Two identical slot sensors are stacked face to face on a post and mark the two ends of a stage's stroke. A piece between them sets that stroke.

- Sensors: 16 long, 13.4 high, 6 thick, with the beam at mid-thickness. Two 2.4 holes, 8 apart, lie 3 from the back edge.
- The beams must be 10 apart.
- Each slot is 5 high, opens at the front edge and is 6.5 deep. A moving blade runs through both slots and reaches 4.5 in.
- Two M2 screws pass through the whole stack and clamp it.
- 100 a year.

Half of each sensor already takes up 6 of the 10 mm between the beams, so the spacer is 4 mm thick. Aluminium 6061-T6 sheet comes in that thickness and doesn't creep under the screws, as a soft plastic washer stack would, so the stroke stays put.

The outline has the sensors' height of 13.4 mm and starts at their back edge. It is only 10 mm long, which supports the solid part of the sensors and stops 1.5 mm short of the blade's tip. One plate across both screws also can't turn into the blade's way, as a loose arm on a single screw might.

The outline is laser cut. The 2.4 mm holes are drilled afterwards, since holes so much narrower than the sheet is thick come out rough and tapered from a laser.

The part in CadQuery (millimetres):

```python
"""Sensor spacer. The origin is midway between the two holes, on one face; the back edge is at x = 3, and the height runs along y."""

import cadquery as cq

EDGE = 0.4  # radius of the outline's corners
CLEAR = {2: 2.4, 3: 3.4, 4: 4.5, 5: 5.5}
SENSOR_H = 13.4
SENSOR_PITCH = 8
SENSOR_EDGE = 3
SPACER_T, SPACER_L = 4, 10
SENSOR_HOLES = [(0, -SENSOR_PITCH / 2), (0, SENSOR_PITCH / 2)]

spacer = (
    cq.Workplane("XY")
    .center(SENSOR_EDGE - SPACER_L / 2, 0)
    .rect(SPACER_L, SENSOR_H)
    .extrude(SPACER_T)
    .edges("|Z")
    .fillet(EDGE)
)
holes = cq.Workplane("XY").pushPoints(SENSOR_HOLES).circle(CLEAR[2] / 2).extrude(SPACER_T)

result = spacer.cut(holes)
```
